Inside a robot's forearm the cables of two motors end in sockets, and the motors' own leads plug into these. The sockets need a holder that can be reached when a side cover is off.

- Casting: a flat deck with a window 56 mm wide. Two M4 threads lie 33 mm to either side of its middle.
- The plugging face stands 11 mm ahead of the line through the threads, and reaches down through the window. It may go 55 mm deep.
- Two power sockets, 11.6 x 11.6 mm, and two signal sockets, 8.6 x 17 mm. They snap into sheet 1.9 mm thick, and each has a flange 1.2 mm wider all round.
- Plugging by hand: allow 50 N on any socket.
- Sockets are fitted before the holder goes in.

Needed: 300 a year.

The sockets' snaps ask for 1.9 mm sheet, so the whole bracket is one angle of 1.9 mm 5052, cut by laser and bent once.

The foot lies on the deck and bridges the window. It is 76 mm long and tapers toward the two screw holes of 4.5 mm. The upright is 34 mm wide, so it passes the 56 mm window easily, and is 48 mm high.

The sockets stand in two columns 16 mm apart, which leaves 2 mm between the power sockets' flanges. The signal row is centred 16 mm from the foot's outer face, clear of the bend, and the power row 22 mm further in. The openings are 0.3 mm larger than the sockets.

The weak section is across the two signal openings, where 16.2 mm of width remains. A push of 50 N on a power socket, 31 mm away, gives 157 MPa there. The sheet yields at about 193. The socket's place off the middle uses up most of that margin, so this push is to be tried.

CAD program (FreeCAD, mm):

```python
"""Forearm socket bracket, drawn upside down: the foot's outer face lies on z = 0, and the upright rises from it into the arm. The plugging face is on x = 0."""

import math
import FreeCAD as App
import Part
from FreeCAD import Vector

CLEAR = {2: 2.4, 2.5: 2.9, 3: 3.4, 4: 4.5, 5: 5.5, 6: 6.6, 10: 11}

POWER_PLUG = (11.6, 11.6)  # width, height
SIGNAL_PLUG = (8.6, 17)
PLUGS = {"power": POWER_PLUG, "signal": SIGNAL_PLUG}
SOCKET_PLAY = 0.3
BRACKET_T = 1.9
BRACKET_PITCH = 16
BRACKET_ROWS = 22
FORE_BRACKET = {"axes": ("J6", "J5"), "row": 16, "screws": [(-11, -33), (-11, 33)]}


def upright_edges(solid):
    return [e for e in solid.Edges if e.BoundBox.ZLength > 0.1]


def flange(corners, t):
    """A flat of a bent piece. Its first two corners lie on the bend, and the others are rounded."""
    points = [Vector(x, y, 0) for x, y in corners]
    flat = Part.Face(Part.makePolygon(points + points[:1])).extrude(Vector(0, 0, t))
    ends = [p + Vector(0, 0, t / 2) for p in points[:2]]
    rounded = [e for e in upright_edges(flat)
               if min(e.CenterOfMass.distanceToPoint(end) for end in ends) > 0.01]
    return flat.makeFillet(2, rounded)


def quarter_bend(t, width):
    """Along y, from a flat on z = 0 that comes from -x, up to one that ends on x = 0. Its inside radius is the thickness."""
    def point(r, degrees):
        a = math.radians(degrees)
        return Vector(-2 * t + r * math.cos(a), -width / 2, 2 * t + r * math.sin(a))

    outer = Part.Arc(point(2 * t, -90), point(2 * t, -45), point(2 * t, 0)).toShape()
    inner = Part.Arc(point(t, 0), point(t, -45), point(t, -90)).toShape()
    profile = Part.Wire([
        outer,
        Part.makeLine(point(2 * t, 0), point(t, 0)),
        inner,
        Part.makeLine(point(t, -90), point(2 * t, -90)),
    ])
    return Part.Face(profile).extrude(Vector(0, width, 0))


def tab(t, width, height):
    return [(-width / 2, 2 * t), (width / 2, 2 * t), (width / 2, height), (-width / 2, height)]


def socket_spot(b, axis, job):
    return BRACKET_PITCH * (b["axes"].index(axis) - (len(b["axes"]) - 1) / 2), b["row"] + BRACKET_ROWS * (job == "power")


def socket_bracket(b):
    t, width, (x, y) = BRACKET_T, BRACKET_PITCH * len(b["axes"]) + 2, b["screws"][-1]

    # it bridges the window
    foot = flange([(-2 * t, -width / 2), (-2 * t, width / 2),
                   (x + 4.5, y + 5), (x - 5, y + 5), (x - 5, -y - 5), (x + 4.5, -y - 5)], t)
    foot = foot.cut([Part.makeCylinder(CLEAR[4] / 2, t + 2, Vector(u, v, -1)) for u, v in b["screws"]])

    upright = flange(tab(t, width, b["row"] + BRACKET_ROWS + 10), t)
    sockets = []
    for job, (plug_width, plug_height) in PLUGS.items():
        w, h = plug_width + SOCKET_PLAY, plug_height + SOCKET_PLAY
        for axis in b["axes"]:
            u, v = socket_spot(b, axis, job)
            socket = Part.makeBox(w, h, t + 2, Vector(u - w / 2, v - h / 2, -1))
            sockets.append(socket.makeFillet(0.6, upright_edges(socket)))
    upright = upright.cut(sockets)

    # the upright's outline: y across, and the height
    stand = App.Placement(Vector(-t, 0, 0), App.Rotation(Vector(1, 1, 1), 120))
    upright = upright.transformed(stand.toMatrix())

    return foot.fuse([quarter_bend(t, width), upright]).removeSplitter()


result = socket_bracket(FORE_BRACKET)
Part.show(result)
```
